This gear sits on the motor shaft of a pipe threading machine and drives the first wheel of its reducer. The motor gives 750 W at 2,800 rpm, and the gear runs in grease. Distances are from the motor's flange face. The shaft is 14 mm across and ends at 30 mm; its 5 mm key stands 9 mm above the shaft's centre and runs from 7 to 27 mm. The wheel has 60 teeth of module 1.5 and 20 degree pressure angle, lies between 18 and 34 mm, and its axis is 59.25 mm away. Nothing else holds the gear along the shaft. We build 1,500 machines a year.

The centre distance fixes the tooth count: 2 × 59.25 / 1.5 − 60 = 19, which is enough to hob without undercut.

Torque is 750 W / 293 rad/s = 2.6 N m, or 180 N at the teeth and about 24 MPa at their roots. Strength is easy; wear at over 4 m/s is the concern. I take 16MnCr5, hobbed and case-hardened, with the bore ground afterwards.

The bore is 13.98 mm, a light press on the 14 mm shaft, so the gear needs no hub or set screw. The keyway is 5.05 mm wide and reaches 9.3 mm from the centre, 0.3 mm above the key. That leaves 2.7 mm of steel between its corners and the tooth roots.

It is 18 mm wide and sits from 16 to 34 mm, so it covers the whole wheel. The last 4 mm overhang the shaft's end, and 14 mm of bore still grips.

The model, in CadQuery:

```python
"""Motor pinion. z starts at the gear's end face, 16 mm from the motor's flange face."""

import math
import cadquery as cq

FINE = 1.5
PINION = 19
BACKLASH = 0.15
WHEEL_W = 16


def polar(r, angle):
    return r * math.cos(math.radians(angle)), r * math.sin(math.radians(angle))


def gear(module, teeth):
    """The outline of a 20 degree involute gear, with a tooth on +x."""
    pitch = module * teeth / 2
    base, tip, root = pitch * math.cos(math.radians(20)), pitch + module, pitch - 1.25 * module
    involute = lambda r: math.sqrt(r * r - base * base) / base - math.acos(base / r)
    half = lambda r: math.degrees((math.pi * module - BACKLASH) / 4 / pitch + involute(pitch) - involute(max(r, base)))
    step = 360 / teeth
    radii = [base + (tip - base) * f for f in (0, 0.15, 0.4, 0.7, 1)]
    profile = cq.Workplane("XY").moveTo(*polar(root, -half(root)))
    for k in range(teeth):
        a = k * step
        profile = (
            profile.lineTo(*polar(base, a - half(base)))
            .spline([polar(r, a - half(r)) for r in radii[1:]], includeCurrent=True)
            .threePointArc(polar(tip, a), polar(tip, a + half(tip)))
            .spline([polar(r, a + half(r)) for r in radii[-2::-1]], includeCurrent=True)
            .lineTo(*polar(root, a + half(root)))
            .threePointArc(polar(root, a + step / 2), polar(root, a + step - half(root)))
        )
    return profile.close()


width = WHEEL_W + 2
bore = 13.98
key = 5.05
key_top = 9.3

wheel = (
    gear(FINE, PINION)
    .extrude(width)
    .cut(cq.Workplane("XY").circle(bore / 2).extrude(width))
    .cut(cq.Workplane("XY").center(key_top / 2, 0).rect(key_top, key).extrude(width))
)

result = wheel
```
